This conductor takes one phase from a thyristor module to the motor terminal of a soft starter: 18 A running, 72 A for 10 s at a start, ten starts an hour.

Datum: centre of the module's M5 terminal, on its face. X left, Y down, Z towards the front, mm.

A contact post, 10 in diameter, stands on the conductor at the datum. The supply-side bar ends at Y -14.

Current transformer, already fitted: round window 10.8, centred on X 0, Z 1, from Y 72 to 86. The conductor is threaded in from below.

Wire clamp: centred on X -35.5, Y 127.5 to 139.5, 8 wide and 7.5 high inside. It slips on over the free end and presses the wire against the conductor's back at Z 26. The wire enters at Y 145.5 and must not slip in front.

The next phase's terminal is 14.5 away; keep 5.5 of air. We build 20,000 a year.

The transformer's window sets the width. A 10 x 2 mm bar measures 10.2 mm across its corners and passes the 10.8 mm opening with about 0.3 mm to spare on each side. The bar stays flat and straight until it is past the transformer and rises 26 mm only at Y 92, so its plain end can be threaded through.

The weakest section is beside the 5.5 mm hole: (10 - 5.5) x 2 = 9 mm², or 2 A/mm² at 18 A. A start at 72 A warms it by only about 3 K in 10 s.

After a 35.5 mm step sideways the bar narrows to 6.5 mm. That fits the 8 mm clamp and leaves 14.5 - 6.5 = 8 mm to the next phase; at 10 mm wide it would leave 4.5 mm, which is too little.

The end is turned up into a lip, 7.6 mm wide and so 6.9 mm from the next one, which bars the way in front of the bar. The clamp still slips over it.

ETP copper conducts well and bends cold. One die pierces, cranks and cuts off the strip, which is then tinned for lasting contact.

The model, in FreeCAD:

```python
"""Load bar T1."""

from math import sin, tan
import FreeCAD as App
import Part
from FreeCAD import Vector

WIDTH = 170
POLE_PITCH = 14.5
POLES = [-POLE_PITCH, 0, POLE_PITCH]
MOUTH = 130
BAR_LIP_W, BAR_LIP_H, BAR_LIP_R = 7.6, 6.5, 1.6
PHASES = [-50, 0, 50]
SINK_Z = 45
MODULE_H = 30
LOAD_STUD = 10
BAR_W, BAR_T, BAR_R, TONGUE_W, JOG_Y = 10, 2, 2, 6.5, 96
BAR_LOW, BAR_HIGH, BAR_END = SINK_Z + MODULE_H, 101, MOUTH + BAR_LIP_R + BAR_T
LOAD_BAR = dict(holes=[-LOAD_STUD], riser=82)
BAR_NOSE = 6
XY = App.Rotation()
YZ = App.Rotation(Vector(1, 1, 1), 120)  # x to y, y to z, z to x


def span(size, middle=0):
    return middle - size / 2, middle + size / 2


def prism(corners, on, limits):
    """An outline of corners (u, v) or (u, v, radius), the first one sharp, extruded between two offsets of a plane."""
    points = [Vector(c[0], c[1], limits[0]) for c in corners]
    edges, end = [], points[0]
    for i in range(1, len(corners)):
        point = points[i]
        if len(corners[i]) == 2:
            edges.append(Part.LineSegment(end, point).toShape())
            end = point
            continue
        radius = corners[i][2]
        back = (points[i - 1] - point).normalize()
        ahead = (points[(i + 1) % len(points)] - point).normalize()
        half = back.getAngle(ahead) / 2
        first = point + back * (radius / tan(half))
        last = point + ahead * (radius / tan(half))
        middle = point + (back + ahead).normalize() * (radius / sin(half) - radius)
        edges.append(Part.LineSegment(end, first).toShape())
        edges.append(Part.Arc(first, middle, last).toShape())
        end = last
    edges.append(Part.LineSegment(end, points[0]).toShape())
    solid = Part.Face(Part.Wire(edges)).extrude(Vector(0, 0, limits[1] - limits[0]))
    return solid.transformed(App.Placement(Vector(), on).toMatrix())


def bar_edges(jog, start):
    """A bar's left and right edge seen from the front with Y drawn upwards, from the module to the terminal, which lies jog to the side."""
    for s in (-1, 1):
        turns = [JOG_Y + (-4 if s * jog > 0 else 4)] * 2 if jog else span(4, JOG_Y)
        side, tongue, lip = s * BAR_W / 2, jog + s * TONGUE_W / 2, jog + s * BAR_LIP_W / 2
        yield [(side, start), (side, turns[0], 2), (tongue, turns[1], 2), (tongue, MOUTH - 0.8, 0.5), (lip, MOUTH - 0.25, 0.5), (lip, BAR_END)]


def make_bar(jog, holes, riser):
    """A cranked copper bar, whose turned-up lip leads the wire into the cage. The origin lies in the plane of the module's terminal face, 10 mm below the brief's datum, which is at y = -10."""
    start, rise, big = holes[0] - BAR_NOSE, BAR_HIGH - BAR_LOW, BAR_R + BAR_T
    lip = [(BAR_END, rise, BAR_LIP_R + BAR_T), (BAR_END, rise + BAR_LIP_H), (BAR_END - BAR_T, rise + BAR_LIP_H), (BAR_END - BAR_T, rise + BAR_T, BAR_LIP_R)]
    left, right = bar_edges(jog, start)
    bar = prism([(start, 0), (riser + BAR_T, 0, big), (riser + BAR_T, rise, BAR_R), *lip,
                 (riser, rise + BAR_T, big), (riser, BAR_T, BAR_R), (start, BAR_T)], YZ, span(WIDTH))
    bar = bar.common(prism(right + left[::-1], XY, (-1, 2 * rise)))
    for y in holes:
        bar = bar.cut(Part.makeCylinder(5.5 / 2, BAR_T, Vector(0, y, 0)))
    return bar.removeSplitter()


JOGS = [pole - phase for pole, phase in zip(POLES, PHASES)]
phase = 0

result = make_bar(-JOGS[phase], **LOAD_BAR)
Part.show(result)
```
